This part carries a microscope's focus pinion in the arm, and clamps a slipping gear against the arm's side. Positions lie along the pinion's axis from the arm's mid-plane.

- Arm: 15 mm bore, faces at ±22. A notch at the + face, 2.1 mm wide and 2.8 mm deep, reaches radius 10.5 mm opposite the rack.
- Pinion: teeth 10 mm across, within ±4; 10.47 mm journals from ±14 outward. It goes in endways.
- Rack: 8 mm wide, tips 4 mm from the axis.
- Slipping gear and its washers: bores 15 and 15.2 mm, washers 22 mm across, from +22 to +26.
- A collar threaded M14 x 0.75, from -22.5 to -29, pulls the part toward - with 60 N.
- Turning knob hubs, 14 mm across, face it at -30.25 and +27.25.
- Loads: 222 N from the rack; 84 N mm of drag from the slipping gear. The part must not turn.
- Greased, 5 to 40 °C. 4,000 a year.

One tube does both jobs: its bore is the pinion's bearing, and its flange is one jaw of the clutch. It is turned from C360 brass, a good bearing for a steel shaft, in one chucking, so the bore and the outside run true to each other.

The 10.5 mm bore goes straight through, which lets the 10 mm teeth pass. Half of the 222 N falls on each journal: 111 / (10.5 x 13.2) = 0.8 MPa on the shorter one. The outside is 14.97 mm, a close fit in the arm.

A flange 22 mm across and 1.2 mm thick covers the washers and ends 0.05 mm short of the knob's hub. The other end has the M14 x 0.75 thread, with a relief behind it.

A window 11 mm long, cut to 3.4 mm from the axis, clears the rack by 0.6 mm at the tips. If the sleeve turned, the window's edge would strike the rack. A reamed hole therefore takes a 2 mm pin that stands in the arm's notch and bears about 84 / 8.5 = 10 N.

The model, in CadQuery:

```python
"""Focus sleeve."""

import cadquery as cq

PLAY = 0.05  # gap between each end and the knob's hub
SHIM = 0.5

BLOCK_W = 22
SLEEVE_D = 15
KEY_Y = 20.5
FINE_PLAY = 0.03
NEAR_KNOB, FAR_KNOB = BLOCK_W + 0.5, -BLOCK_W - 3.5
SUN_END = 3
HUB_Z = 4.75
PINION_SEATS = (FAR_KNOB - HUB_Z, NEAR_KNOB + HUB_Z)
SLEEVE_ENDS = (PINION_SEATS[0] + PLAY, PINION_SEATS[1] - PLAY)
SUN_Z = (BLOCK_W + SHIM, NEAR_KNOB + SUN_END)
SLEEVE_BORE, CLUTCH_D, WINDOW = 10.5, 22, (5.5, 3.4)  # window: half its length, and its floor from the axis
KEY_HOLE_D, KEY_HOLE_DEPTH = 1.98, 3.5

# (diameter, z), rising
FOCUS_SLEEVE = [
    (13.2, SLEEVE_ENDS[0]),
    (14, SLEEVE_ENDS[0] + 0.4),
    (14, -BLOCK_W - 1.3),
    (13, -BLOCK_W - 1.3),
    (13, -BLOCK_W),
    (SLEEVE_D - 0.6, -BLOCK_W),
    (SLEEVE_D - FINE_PLAY, -BLOCK_W + 0.3),
    (SLEEVE_D - FINE_PLAY, SUN_Z[1] + SHIM),
    (CLUTCH_D, SUN_Z[1] + SHIM),
    (CLUTCH_D, SLEEVE_ENDS[1]),
]
FOCUS_SLEEVE_BORE = [(SLEEVE_BORE, SLEEVE_ENDS[0]), (SLEEVE_BORE, SLEEVE_ENDS[1])]

sleeve = (
    cq.Workplane("XZ")
    .polyline([(d / 2, z) for d, z in [*FOCUS_SLEEVE, *reversed(FOCUS_SLEEVE_BORE)]])
    .close()
    .revolve(360, (0, 0, 0), (0, 1, 0))
)

window = cq.Workplane("XY", origin=(-10, 0, 0)).box(
    10 - WINDOW[1], 20, 2 * WINDOW[0], centered=(False, True, True)
)

key_hole = (
    cq.Workplane("YZ", origin=(SLEEVE_D / 2, 0, KEY_Y))
    .circle(KEY_HOLE_D / 2)
    .extrude(-KEY_HOLE_DEPTH)
)

result = sleeve.cut(window).cut(key_hole)
```
